- Finger grip of a long screw that clamps a pump head to its drive. Users undo it without tools at each tube change, about ten turns.
- Stud: #8-32 (4.17 mm, 0.794 mm pitch), standing 4 mm out of the boss. Grip and stud must turn as one for good.
- Boss: polycarbonate, with a flat end 11.2 mm across and a 4.4 mm hole, square to the stud. The grip tightens against it.
- Torque: up to 0.4 N m by hand, which pulls about 0.4 N m / (0.2 × 4.17 mm) = 480 N in the stud.
- Surroundings: wiped with mild detergent; water or dilute ethanol may drip on it.
- Quantity: two per pump, 4,000 a year.

Fingers must produce 0.4 N m and the plastic boss must survive it. The grip is 11.5 mm across, about as wide as the boss, so two fingers push 400 / 11.5 = 35 N each. Its rim is knurled against slipping.

Chamfers of 0.6 mm leave a seat 10.3 mm across. Around the 4.4 mm hole that is 68 mm², so the 480 N pull presses the polycarbonate with only 7 MPa.

The thread takes the stud's full 4 mm, five turns, and is closed with thread locker so that undoing the screw can't unwind the grip. The drilling goes on to 5.2 mm to give the tap room. With a height of 6 mm, 0.8 mm of metal remains in front, so the face is closed and wipes clean. This holds only if the hole's bottom is flat, as drawn: the 118° point of an ordinary 3.4 mm drill would reach 1.7 / tan 59° = 1.0 mm further and pierce the face. So that drill stops with its tip short of 5.2 mm, and a flat-bottomed one finishes the hole.

It is turned from 303 stainless bar, which resists the detergent and drips and is easily knurled and tapped.

The part in CadQuery (millimetres):

```python
"""Thumbscrew head. Knurled, and locked on a #8-32 stud."""

import cadquery as cq

THUMB_D = 11.5
THUMB_H = 6
THUMB_TAP = 4
THUMB_DRILL = 5.2
UNC_D = 4.17

head = (
    cq.Workplane("XY")
    .circle(THUMB_D / 2)
    .extrude(THUMB_H)
    .edges("%CIRCLE")
    .chamfer(0.6)
)
head = head.cut(cq.Workplane("XY").circle(UNC_D / 2).extrude(THUMB_TAP))
head = head.cut(cq.Workplane("XY").circle(3.4 / 2).extrude(THUMB_DRILL))

result = head
```
